Background: a flat drone motor has to sit on top of a rectangular arm tube. This part connects them. Datum: the motor's axis at the tube's top face, x along the arm, z up.

Requirements:
- Tube: 25 mm wide, corner radius 5 mm. M4 screws enter it from both sides at x = ±13, z = -11, into threaded inserts.
- Motor: flat base of 54 mm diameter. Four M4 threads, 6 mm deep, at x = ±14, y = ±7, open downward.
- On each side of the tube a screw head, 5.5 mm across, stands at x = 15, z = -20.
- Loads: 123 N upward, 3.8 N m of motor torque about the axis.
- The motor can be screwed on before the part goes onto the arm.
- Outdoors, -20 to 45 °C; 720 a year; keep it light.

A saddle over the tube takes lift through screws in shear and motor torque through its cheeks. I mill it from 6061: a 4 mm top with two 3 mm cheeks, 41 mm long and 31.2 mm wide. The 25.2 mm between the cheeks leaves 0.1 mm on each side of the tube.

The motor's screws come from below, where the tube lies, so their heads are countersunk flush. That sets the top's thickness: under the countersink 1.5 mm remain. At the screw lines, lift bends the top with about 61 N x 7 mm, some 7 MPa in what the countersinks leave.

The cheeks reach 16 mm down, past the tube screws, and stop 1.25 mm above the neighbouring screw heads. Each of the four side screws takes about 31 N of the lift. A 9 mm hole and two slits lighten each cheek, and the top has a 14 mm centre hole.

The model, in build123d:

```python
"""Motor mount."""

from build123d import *

CLEAR = {2.5: 2.8, 3: 3.2, 4: 4.2}
SINK = {3: 6.8, 4: 9.1}  # countersinks for ISO 10642
GLUE_GAP = 0.1
ARM_W = 25
INSERT_PITCH = 13
MOUNT_L, MOUNT_T, MOUNT_CHEEK, MOUNT_DROP, MOUNT_R = 41, 4, 3, 16, 5
MOUNT_BOLT_Z = -11  # under the arm's top
MOUNT_HOLE, MOUNT_HOLE_Z = 9, -9
MOUNT_SLIT, MOUNT_SLIT_Z = (8, 2.8), -3.5
MOUNT_CENTRE_HOLE = 14
MOTOR_SCREWS = (28, 14)
HIGH = (Align.CENTER, Align.CENTER, Align.MAX)
SIGNS = (1, -1)


def quarters(points):
    """Each point and its mirror images in x and y."""
    return list(dict.fromkeys((sx * x, sy * y) for x, y in points for sx in SIGNS for sy in SIGNS))


def facing(at, normal, x_dir=None):
    """A place whose z points along the normal."""
    return Plane(at, x_dir=x_dir, z_dir=normal).location


def bore(d, depth):
    """A flat-bottomed hole from each current place down."""
    Cylinder(d / 2, depth, align=HIGH, mode=Mode.SUBTRACT)


def countersunk(d, depth):
    """A hole for an ISO 10642 screw from each current place down."""
    bore(CLEAR[d], depth)
    Cone(0, SINK[d] / 2, SINK[d] / 2, align=HIGH, mode=Mode.SUBTRACT)


MOTOR_SPOTS = quarters([(MOTOR_SCREWS[0] / 2, MOTOR_SCREWS[1] / 2)])
MOUNT_W = ARM_W + 2 * GLUE_GAP + 2 * MOUNT_CHEEK

with BuildPart() as mount:
    with BuildSketch(Plane.XZ) as side:
        with Locations((0, MOUNT_T)):
            Rectangle(MOUNT_L, MOUNT_T + MOUNT_DROP, align=(Align.CENTER, Align.MAX))
        fillet(side.vertices().group_by(Axis.Y)[0], MOUNT_R)
        with Locations((0, MOUNT_HOLE_Z)):
            Circle(MOUNT_HOLE / 2, mode=Mode.SUBTRACT)
        for s in SIGNS:
            with Locations((s * INSERT_PITCH, MOUNT_BOLT_Z)):
                Circle(CLEAR[4] / 2, mode=Mode.SUBTRACT)
            with Locations((s * INSERT_PITCH, MOUNT_SLIT_Z)):
                SlotOverall(*MOUNT_SLIT, mode=Mode.SUBTRACT)
    extrude(amount=MOUNT_W / 2, both=True)
    Box(MOUNT_L, MOUNT_W - 2 * MOUNT_CHEEK, MOUNT_DROP, align=HIGH, mode=Mode.SUBTRACT)
    with Locations((0, 0, MOUNT_T)):
        bore(MOUNT_CENTRE_HOLE, MOUNT_T)
    with Locations(*[facing((x, y, 0), (0, 0, -1)) for x, y in MOTOR_SPOTS]):
        countersunk(4, MOUNT_T)

result = mount.part
```
